- Task: turns a toothed belt through 90 degrees on its smooth back, from a level run in a beam's slot to an upright run in a moving head.
- Belt: 20 mm wide. The upright run's back lies 16.8 mm from the head's centre line.
- Head: its cavity ends 51.5 mm from the same line. The axle can be placed to suit the idler.
- Slot: 21 mm wide. The idler dips 2 mm into it.
- Bearings: two, 19 mm outside and 6 mm wide, on a sleeve that holds their inner rings 8 mm apart.
- Load: 200 N belt pull, so 283 N on the axle.
- Speed: 3 m/s at the rim.
- Yearly need: 800. Dry, dusty workshop air.

A belt bent backwards wants a large roller, but only 34.7 mm lies between its upright run and the cavity's wall. A 32 mm idler uses most of that and leaves 2.8 mm to the wall. It is still small for the belt, which I accept at this pull.

The rim is plain and 20 mm wide, like the belt. Flanges wouldn't go into the 21 mm slot, whose lips guide the belt instead.

Each end has a 6 mm deep seat, bored to 18.99 mm for a light press, because the outer rings turn. The 16 mm bore between them leaves shoulders 8 mm apart, to match the sleeve. The wall over the bearings is 6.5 mm.

It is turned from 6061 bar, which keeps the rotating mass low. The rim's edges have 0.5 mm chamfers to spare the belt.

The part in FreeCAD (millimetres):

```python
"""Idler."""

import FreeCAD as App
import Part
from FreeCAD import Vector

LEAD_IN = 0.5
BEARING_698 = dict(d=19, width=6)
IDLER = dict(d=32, width=20, web=16)
IDLER["seat"] = BEARING_698["d"] - 0.01  # M7: the outer rings turn
IDLER["shoulder"] = IDLER["width"] / 2 - BEARING_698["width"]


def turned(outline):
    """The half section (radius, z) of a round piece."""
    points = [Vector(u, 0, z) for u, z in outline]
    return Part.Face(Part.makePolygon(points + points[:1]))


r, half, seat, c = IDLER["d"] / 2, IDLER["width"] / 2, IDLER["seat"] / 2, LEAD_IN
end = [(IDLER["web"] / 2, IDLER["shoulder"]), (seat, IDLER["shoulder"]), (seat, half - c), (seat + c, half), (r - c, half), (r, half - c)]
part = turned(end + [(u, -z) for u, z in reversed(end)]).revolve(Vector(0, 0, 0), Vector(0, 0, 1), 360)

result = part
Part.show(result)
```
